Seven thrusters on each of 50 vehicles a year need 350 motor housings for 200 m of sea water (2 MPa). Measured along the shaft from the propeller's middle, whose hub ends at 6 mm, the housing holds: two seals for a 5 mm shaft, 15 × 3 and 12 × 3, with a 1.7 mm ring between them and a 15 mm bore circlip outside; a 13 × 5 bearing from 19.4, on a 0.9 mm wave washer; and a bonded stator, 28 across from 28 to 47, with 26 mm windings 3 mm beyond each end.

A cap screws in with M30 × 1 and seals with an O-ring on a 30.86 mm spigot, its rim at 71. A potted lead gland, M6 × 0.5 and 10 across flats, enters sideways at 52, in line with one support. Two opposite supports, 5 mm thick and 20 wide, bear 16 mm from the axis between 13 and 33, with M3 screws at 20. On three of the seven thrusters the supports are instead fixed vanes or keys, 12 wide between 14 and 26, and the housing slides in between them tail first.

Nearly everything lies on one axis, so I turn it from 6061-T6 bar, 35 mm across, which also passes the stator's heat to the water. Hard anodising and a powder coat protect the outside.

The tail tapers to 18 mm for the propeller's flow. Inside, the seal seat is stepped. The outer seal's 310 N goes through the ring onto the step, and a web with a 5.6 mm bore backs the inner seal.

The supports get milled seats 5.5 mm wide, open toward the tail, so the pod can also slide between fixed supports. Their M3 holes are flat-bottomed and stop 2.2 mm short of the bearing seat.

The wall is 3.5 mm round the stator and 2.0 mm under the seats. The outer wall's thinnest spot under pressure is 1.45 mm, where the gland's spot face overlaps the thread relief: 2.0 × 16.6/1.45 ≈ 23 MPa, which 6061 bears easily.

CAD program (build123d, mm):

```python
"""Pod."""

from build123d import *

POD_D = 35
TAIL_Z = 7
TAIL_D = 18
SHOULDER_Z = 15
BAND_Z = 71
SEAL_D = 12
OUTER_SEAL_D = 15
SEAL_FLOOR = 17.3
WEB_BORE = 5.6
SEAL_STEP_Z = 14.1
CIRCLIP_Z = 8.2
CIRCLIP_GROOVE = 15.7
CIRCLIP_SLOT = 1.1
TAIL_BEARING_D, TAIL_SHOULDER_Z = 13, 18.5  # bearing 686, on a k5 journal in an H7 seat
CAVITY_Z = 24.5
CAVITY_D = 27
STATOR_D = 28
STACK_Z = 28
POD_THREAD, POD_RELIEF_Z, POD_THREAD_Z, POD_LAND_Z, POD_LAND_D = (30, 1), 56.2, 58.5, 65, 31
NIPPLE_Z = 52
NIPPLE_THREAD = (6, 0.5)
NIPPLE_FACE = 16.6
NIPPLE_SPOT = 12
STRUT_Z = 20
STRUT_T = 5
STRUT_R = 2
STRUT_SEAT = 16
STRUT_PLAY = 0.25
STRUT_THREAD, STRUT_DRILLED = 6.5, 7.3  # flat-bottomed, 2.2 short of the bearing seat
STRUT_W, STRUT_SHIFT = 20, 3  # wide enough to bear a hand on the pod's nose, and set off from the propeller
PITCH = {2: 0.4, 3: 0.5, 4: 0.7, 5: 0.8, 8: 1.25}
MAX = (Align.CENTER, Align.CENTER, Align.MAX)
SIDES = (-1, 1)


def facing(at, way, x=None):
    """A place whose z points that way."""
    return Plane(at, x_dir=x, z_dir=way).location


def outline(corners, plane=Plane.XY):
    """A face through corners (x, y) or (x, y, radius)."""
    turn = sum(a[0] * b[1] - b[0] * a[1] for a, b in zip(corners, corners[1:] + corners[:1]))
    with BuildSketch(plane) as face:
        Polygon(*[c[:2] for c in (corners if turn > 0 else corners[::-1])], align=None)
        for x, y, r in (c for c in corners if len(c) > 2 and c[2]):
            fillet(face.vertices().sort_by_distance((x, y, 0))[0], r)
    return face.sketch


def turn(profile, mode=Mode.ADD):
    """Revolves a profile of (diameter, z) about z, closed to the axis."""
    ends = [(0, z) for d, z in (profile[-1], profile[0]) if d]
    revolve(outline([(d / 2, z) for d, z in profile] + ends, Plane.XZ), Axis.Z, mode=mode)


def groove(inner, outer, z, width):
    revolve(outline([(inner / 2, z), (outer / 2, z), (outer / 2, z + width), (inner / 2, z + width)], Plane.XZ), Axis.Z, mode=Mode.SUBTRACT)


def bore(d, depth):
    Cylinder(d / 2, depth, align=MAX, mode=Mode.SUBTRACT)


def pads(places, length, width, r):
    with BuildSketch() as faces:
        with Locations(*places):
            SlotOverall(length, width) if 2 * r == width else RectangleRounded(length, width, r)
    return faces.sketch


POD_OUTSIDE = [(TAIL_D, TAIL_Z), (POD_D, SHOULDER_Z), (POD_D, BAND_Z - 0.3), (POD_D - 0.6, BAND_Z)]
SEAL_SEAT = [(OUTER_SEAL_D + 0.2, TAIL_Z), (OUTER_SEAL_D, TAIL_Z + 0.3), (OUTER_SEAL_D, SEAL_STEP_Z), (SEAL_D + 0.4, SEAL_STEP_Z), (SEAL_D, SEAL_STEP_Z + 0.5), (SEAL_D, SEAL_FLOOR), (WEB_BORE, SEAL_FLOOR)]
MOTOR_ROOM = [(WEB_BORE, TAIL_SHOULDER_Z), (TAIL_BEARING_D, TAIL_SHOULDER_Z), (TAIL_BEARING_D, CAVITY_Z - 0.5), (TAIL_BEARING_D + 1, CAVITY_Z), (CAVITY_D, CAVITY_Z), (CAVITY_D, STACK_Z), (STATOR_D, STACK_Z),
              (STATOR_D, POD_RELIEF_Z), (POD_THREAD[0], POD_RELIEF_Z), (POD_THREAD[0], POD_LAND_Z), (POD_LAND_D, POD_LAND_Z + 0.5), (POD_LAND_D, BAND_Z - 1.2), (POD_LAND_D + 0.8, BAND_Z)]
POD_RELIEF_D = POD_THREAD[0] + 0.3


def strut_seat():
    """Open toward the tail, so that the pod can slide in between two vanes or onto a key."""
    return pads([(0, STRUT_Z + STRUT_SHIFT - STRUT_W / 2)], STRUT_T + 2 * STRUT_PLAY, 2 * (STRUT_W + STRUT_PLAY), STRUT_R + STRUT_PLAY)


with BuildPart() as pod:
    turn(POD_OUTSIDE)
    turn(SEAL_SEAT + MOTOR_ROOM, Mode.SUBTRACT)
    groove(STATOR_D, POD_RELIEF_D, POD_RELIEF_Z, POD_THREAD_Z - POD_RELIEF_Z)
    groove(SEAL_D, CIRCLIP_GROOVE, CIRCLIP_Z, CIRCLIP_SLOT)
    for s in SIDES:
        extrude(Plane.XZ.offset(s * STRUT_SEAT) * strut_seat(), POD_D / 2, dir=(0, -s, 0), mode=Mode.SUBTRACT)
        with Locations(facing((0, s * STRUT_SEAT, STRUT_Z), (0, s, 0))):
            bore(3, STRUT_THREAD)
            bore(3 - PITCH[3], STRUT_DRILLED)
    with Locations(facing((0, -POD_D / 2, NIPPLE_Z), (0, -1, 0))):
        bore(NIPPLE_SPOT, POD_D / 2 - NIPPLE_FACE)
        bore(NIPPLE_THREAD[0], POD_D / 4)

result = pod.part
```
